One of six levelling screws under a 550 kg loading robot needs a foot on the workshop floor. The screw is an M20 threaded rod, upright, and must not turn or tilt in the foot; a single M16 floor anchor stands 85 mm from its axis. The foot carries about 900 N, and when the robot runs into an end stop the rod is pushed with 1.2 kN, 108 mm above the floor, in either direction; take it as along the line to the anchor. The floor is concrete, with oil and scale on it, and 60 feet are needed a year.

The side push makes 1200 × 0.108 = 130 N m. The plate reaches 95 mm behind the rod and 112 mm ahead, so that the weight has a lever against tipping both ways. Pushed back, the weight gives 900 × 0.095 = 86 N m, and the anchor, 180 mm from the rear edge, adds the rest with 250 N. Pushed forward, the weight gives 101 N m, and the anchor, 27 mm from the front edge, the rest with 1.1 kN.

It is laser-cut from 12 mm S235, 85 mm wide, with 6 mm corner radii. An M20 thread through the plate gives nearly five turns and sets the rod upright; weldable steel lets the rod then be welded round. The anchor hole is 18 mm, so an M16 drilled slightly off still goes in. Tumbling takes off the sharp edges.

CAD program (FreeCAD, mm):

```python
"""Long foot."""

import FreeCAD as App
import Part
from FreeCAD import Vector

UP = Vector(0, 0, 1)
ORIGIN = Vector(0, 0, 0)
JACK_D = 20
FOOT_T, FOOT_W, ANCHOR_D = 12, 85, 18  # anchor holes for M16


def holes(shape, points, way, d, depth):
    for p in points:
        shape = shape.cut(Part.makeCylinder(d / 2, depth, p, way))
    return shape


heel = 95
toe = 112
anchor = 85
side = FOOT_W / 2
anchors = [Vector(anchor, 0, 0)]

foot = Part.makeBox(heel + toe, FOOT_W, FOOT_T, Vector(-heel, -side, 0))
upright = [
    e for e in foot.Edges
    if abs(e.Vertexes[0].Z - e.Vertexes[1].Z) > FOOT_T / 2
]
foot = foot.makeFillet(6, upright)
foot = holes(foot, [ORIGIN], UP, JACK_D, FOOT_T)
foot = holes(foot, anchors, UP, ANCHOR_D, FOOT_T)

result = foot
Part.show(result)
```
